The battery and electrics of a sweeping robot lie under a cover at the front, which the attendant takes off by hand. Distances are ahead of the rear axle; heights are from the ground.
- It continues the body's given surface, which leans inward toward the top on all sides.
- Below it runs a light band, whose upper edge is 686 high at 892 ahead and rises rearward at 22.5°.
- Behind it the roof begins at 526.5, with a soft seal that the cover's edge presses.
- It lifts off upward and forward, two up to one ahead.
- Four plastic posts, 30 across, are bonded to its inside. Ball studs in their feet snap into rubber sockets on the frame.
- A camera 16 across looks straight ahead, 32 to the left of the middle and 928 high. A fairing bonded to the cover's outside holds it, and covers its hole.
- Sun, rain, and being set down on paving.
- 300 a year.

One large, light, doubly curved cover at 300 a year: vacuum forming over a single mould does it, in ABS that can be painted gloss and that takes the posts' adhesive.

The surface helps. Its flanks lean in by more than 3° above the light band, so the sheet leaves the mould straight upward, with no undercut and no loose mould parts.

The formed wall is 4 mm thick, stiff enough to be carried by its edge and to press the roof's seal without screws. The sheet starts thicker, as the mould stretches it: about 0.8 m² of cover and rear end wall are drawn from an opening of about 0.43 m² along the lower edge. For 4 mm on average that takes 4 × 0.8 / 0.43 = 7.4, so an 8 mm sheet. It has no holes for fasteners, as the bonded posts do that work inside and the outside stays smooth.

The router trims the lower edge parallel to the light band and the rear edge at 528 mm, each with a gap of 1.5 mm; the lower one is measured upright, and is 1.4 mm square to the band. These gaps keep painted edges from rubbing when the hood comes off. Besides the two finger notches, the only opening is an 18 mm hole for the camera, 1 mm clear all round, bored level so that it points straight ahead.

Plain edges would give the fingers no hold: they lie flush behind gaps of 1.4 mm, where a finger is about 20 mm thick, and hands slip up the leaning flanks while four studs hold the hood down. So the router cuts a notch 90 mm wide and 25 mm high into the lower edge of each flank, about 800 ahead. With the gap it opens 26.4 mm, and four fingers go in and hook up behind the wall. It stands square to the light band, so its upper edge lies within about 5° of square to the pull. Its corners have a radius of 8 mm. The sheet's edges round it are drawn square, and are rounded by hand to 1 mm before painting. The units on the rack behind are sealed against the rain that the notches let in. No sealing is given for the battery, so it must be ordered to IP65 as well.

The part in build123d (millimetres):

```python
"""Hood. The origin is on the ground under the rear axle; ahead is -y, left is +x and up is +z."""

import math
from functools import cache
from build123d import *

FLANK_X, FLANK_AT, FLANK_CROWN, FLANK_TWIST = 445, (-515, 295), (8900, 3600), 33000
NOSE_Y, NOSE_AT, NOSE_CROWN, NOSE_RAKE_AT, NOSE_RAKE = -1114, 190, (2100, 3450), 500, 1880
TAIL_Y, TAIL_AT, TAIL_CROWN = 322, 880, (5000, 1900)
ROOF_Z, ROOF_AT, ROOF_CROWN = 1044, -360, (1070, 2770, 3300)
BLEND_FLANK, BLEND_NOSE, BLEND_TAIL, BLEND_ROOF, BLEND_FULL = (120, 90), (365, 220), (155, 120), (520, 155), 2.4
FLARE, FLARE_TAIL, FLARE_RAMP, FLARE_R = 17, 12, 75, 230  # the rear fender
FLARE_FOOT, FLARE_CREST, FLARE_LEAN = (-505, 85), (160, 650), 0.165
TUCK, TUCK_Z, TUCK_Y = 11, 330, -760  # the chin
WALL = 4
SEAM = 1.5
PATCHES = {
    "side": ((-150, -380, 480), (1, 0, 0), (-51, 51), (-39, 45), 1.5),
    "front": ((0, -600, 480), (0, -1, 0), (-60, 60), (-38, 42), 2.5),
    "hood": ((0, -400, 520), (0, -1, 1), (-66, 66), (-60, 45), 3),
    "roof": ((0, -160, 400), (0, 0, 1), (-46, 46), (-46, 46), 2),
    "tail": ((0, -150, 560), (0, 1, 0), (-58, 58), (-54, 58), 1.6),
}
BAND_AT = (-892, 618)
BAND_RISE = 22.5
BAND_H = 68
HOOD_SEAM = -528
HOLD_AT, HOLD = -800, (90, 25, 8)  # the finger notch in each flank: its middle; its width, height and corner radius
CAMERA_D = 16
FRONT_CAMERA = (32, -932, 928)
X, Y, Z = Vector(1, 0, 0), Vector(0, 1, 0), Vector(0, 0, 1)
CUT = Mode.SUBTRACT


def path(corners, closed=True):
    """A wire through corners (u, v) or (u, v, radius)."""
    spots, count, runs = [Vector(c[0], c[1]) for c in corners], len(corners), []
    for k, (corner, spot) in enumerate(zip(corners, spots)):
        if len(corner) > 2 and corner[2]:
            back, on = (spots[k - 1] - spot).normalized(), (spots[(k + 1) % count] - spot).normalized()
            half = math.acos(back.dot(on)) / 2
            leg, crown = corner[2] / math.tan(half), corner[2] / math.sin(half) - corner[2]
            runs.append([spot + back * leg, spot + (back + on).normalized() * crown, spot + on * leg])
        else:
            runs.append([spot])
    edges = []
    for k, run in enumerate(runs):
        edges += [Edge.make_three_point_arc(*run)] if len(run) == 3 else []
        if (closed or k < count - 1) and (runs[(k + 1) % count][0] - run[-1]).length > 1e-6:
            edges.append(Edge.make_line(run[-1], runs[(k + 1) % count][0]))
    return Wire(edges)


def figure(corners, grow=0):
    """The face inside such a wire, grown all round."""
    wire = path(corners).offset_2d(grow) if grow else path(corners)
    face = Face(wire)
    return face if face.normal_at().Z > 0 else -face


def bore(diameter, start, way, depth, mode=CUT):
    """A hole in the open part, from a point along a direction."""
    add(Solid.make_cylinder(diameter / 2, depth, Plane(origin=start, z_dir=way)), mode=mode)


def side_at(x):
    """The place of a plate that is drawn in the side view and grows toward +x."""
    return Plane.YZ.offset(x).location


def ease(t):
    t = min(max(t, 0), 1)
    return t * t * (3 - 2 * t)


def between(pair, t):
    return pair[0] + (pair[1] - pair[0]) * ease(t)


def fullness(x, y, z):
    """Under 1 inside the body, 1 on its skin."""
    behind = y - FLARE_FOOT[0] - FLARE_LEAN * (z - FLARE_FOOT[1])
    below = FLARE_CREST[1] - z + FLARE_LEAN * (y - FLARE_CREST[0])
    flare = ease((FLARE_R - math.hypot(max(FLARE_R - behind, 0), max(FLARE_R - below, 0))) / FLARE_RAMP)
    tuck = TUCK * ease((TUCK_Z - z) / 120) * ease((TUCK_Y - y) / 150)
    flank = FLANK_X - (y - FLANK_AT[0]) ** 2 / (2 * FLANK_CROWN[0]) - (z - FLANK_AT[1]) ** 2 / (2 * FLANK_CROWN[1]) - (z - 500) * (y + 400) / FLANK_TWIST + FLARE * flare - tuck
    nose = NOSE_Y + x * x / (2 * NOSE_CROWN[0]) + (z - NOSE_AT) ** 2 / (2 * NOSE_CROWN[1]) + max(z - NOSE_RAKE_AT, 0) ** 3 / NOSE_RAKE ** 2 + tuck
    tail = TAIL_Y - x * x / (2 * TAIL_CROWN[0]) - max(z - TAIL_AT, 0) ** 2 / (2 * TAIL_CROWN[1]) + FLARE_TAIL * flare
    roof = ROOF_Z - x * x / (2 * ROOF_CROWN[0]) - (y - ROOF_AT) ** 2 / (2 * ROOF_CROWN[1 if y < ROOF_AT else 2])
    high = (z - 550) / 500
    faces = ((abs(x) - flank, between(BLEND_FLANK, (y + 300) / 600)), (nose - y, between(BLEND_NOSE, high)), (y - tail, between(BLEND_TAIL, high)), (z - roof, between(BLEND_ROOF, (y + 900) / 1100)))
    return sum(max(1 + past / blend, 0) ** BLEND_FULL for past, blend in faces)


def on_skin(start, way):
    """Where a line from inside the body meets the skin, and the skin's normal there."""
    (x, y, z), (u, v, w) = start, Vector(way).normalized()
    near, far = 0, 1300
    for _ in range(26):
        t = (near + far) / 2
        near, far = (t, far) if fullness(x + t * u, y + t * v, z + t * w) < 1 else (near, t)
    x, y, z = x + t * u, y + t * v, z + t * w
    return Vector(x, y, z), Vector(*(fullness(x + i, y + j, z + k) - fullness(x - i, y - j, z - k) for i, j, k in ((0.5, 0, 0), (0, 0.5, 0), (0, 0, 0.5)))).normalized()


@cache
def sections(patch):
    eye, sight, across, up, step = PATCHES[patch]
    view = Plane(origin=eye, x_dir=Y if patch == "side" else X, z_dir=sight)
    rise = view.y_dir * (1 if view.y_dir.dot(Z + Y * 0.1) > 0 else -1)
    slopes = lambda span: [math.tan(math.radians(span[0] + k * step)) for k in range(round((span[1] - span[0]) / step) + 1)]
    return [[on_skin(eye, view.z_dir + view.x_dir * u + rise * v) for u in slopes(across)] for v in slopes(up)]


@cache
def under(patch, depth=0):
    """All that lies behind a patch of the skin, from that depth inward: a loft through its sections, drawn back into the body."""
    curves = [Wire([Edge.make_spline([p - n * depth for p, n in row], parameters=list(range(len(row))))]) for row in sections(patch)]
    return Solid.extrude(Shell.make_loft(curves).face(), Vector(PATCHES[patch][1]).normalized() * -(700 + 2 * depth))


def band(y, lift=0):
    """A point of the light band's lower edge in the side view, or that much above it."""
    return y, BAND_AT[1] + lift + (y - BAND_AT[0]) * math.tan(math.radians(BAND_RISE))


def finger_notch():
    """The corners of the notch in each flank's lower edge, square to the light band. The sheet's edges round it are rounded by hand to 1."""
    (width, height, r), rise, edge = HOLD, math.radians(BAND_RISE), BAND_H + SEAM
    front, rear = (HOLD_AT + k * width / 2 * math.cos(rise) for k in (-1, 1))
    top = lambda y: band(y - height * math.sin(rise), edge + height / math.cos(rise))
    return [(*spot, r) for spot in (band(front, edge), top(front), top(rear), band(rear, edge))]


def cut_from_skin(sketch, outside, inside, punches=(), half_width=500):
    """Makes the open part the sheet between two bodies, as far as a sketch in the side view covers it."""
    covered = outside & extrude(sketch, half_width, both=True, mode=Mode.PRIVATE)
    for punch in punches:
        covered = covered.cut(punch)
    add(covered.cut(inside))


@cache
def make_hood():
    with BuildPart() as hood:
        cut_from_skin(side_at(0) * figure([band(-1130, BAND_H + SEAM), *finger_notch(), band(HOOD_SEAM, BAND_H + SEAM), (HOOD_SEAM, 1100), (-1130, 1100)]), under("hood"), under("hood", WALL))
        bore(CAMERA_D + 2, FRONT_CAMERA, Y, 70)
    return hood.part


result = make_hood()
```
